- End wall of a furnace chamber; its front face sees 1100 °C.
- Datum: the chamber's axis, seen from the front; x right, z up, in mm.
- It closes against the rear edges of floor, roof and heated side walls, and fits between side boards at x ±100 and outer boards at z ±115.
- From its front face to the steel casing there are 90 mm, shared with a cheaper backing board of the 1260 °C grade. The steel runs at about 100 °C.
- Passing through, front to back: four heater rods, 4 across, at x ±89, z ±66; a ceramic flue tube, 19.8 across, at x −35, z 45; a thermocouple sheath, 4.5 across, at x 50, z 57.
- It must draw out to the rear when heaters are changed.
- 400 a year.

This wall faces the chamber, so it is fibre board of the 1430 °C grade. A plain block of 200 x 230 mm fills the given opening and slides out to the rear, so sawing and drilling are enough.

I give it 40 mm of the 90. On a straight line from 1100 to 100 °C, its back then sits near 1100 − 1000 x 40 / 90 = 660 °C. Board conducts better when hot, so the true figure is higher, but the cheaper grade behind keeps a wide margin.

The holes run straight through. Those for the rods are 5 mm, and the sheath's is 5.5 mm. That 1 mm of play lets the board slide over the rods, and the sheath through the board, without breaking the holes' edges. The flue's hole is 20 mm, close round the tube, so little hot gas creeps along it. Between rod hole and board edge 8.5 mm remains.

The model, in build123d:

```python
"""Back board."""

from build123d import *

BACK = (0, 1, 0)
UNDER = (Align.CENTER, Align.CENTER, Align.MAX)
CUT, BOTH = Mode.SUBTRACT, (-1, 1)


def at(x, y, z, way):
    return Location(Plane((x, y, z), z_dir=way))


MOUTH = 75
END_Y = 320
HEATER_T = 25
HEARTH_T = 40
HOT_X, HOT_Z, HOT_Y = MOUTH + HEATER_T, MOUTH + HEARTH_T, END_Y + HEARTH_T
ROW_PITCH = 33
COIL_X = HOT_X - 11
ROD_D = 4
ROD_Z = 2 * ROW_PITCH
LEADS = [(s * COIL_X, t * ROD_Z) for s in (1, -1) for t in BOTH]
FLUE_AT = (-35, 45)
FLUE_D = 20
PROBE_AT = (50, 57)
PROBE_D = 4.5


def block(a, b, mode=Mode.ADD):
    """A box between two corners."""
    with Locations((Vector(a) + Vector(b)) / 2):
        Box(*(abs(p - q) for p, q in zip(a, b)), mode=mode)


def holes(places, d, depth=12):
    with Locations(*places):
        Cylinder(d / 2, depth, align=UNDER, mode=CUT)


REAR_HOLES = [(p, ROD_D + 1) for p in LEADS] + [(FLUE_AT, FLUE_D), (PROBE_AT, PROBE_D + 1)]

with BuildPart() as board:
    block((-HOT_X, END_Y, -HOT_Z), (HOT_X, HOT_Y, HOT_Z))
    for (x, z), d in REAR_HOLES:
        holes([at(x, HOT_Y, z, BACK)], d, HEARTH_T)

result = board.part
```
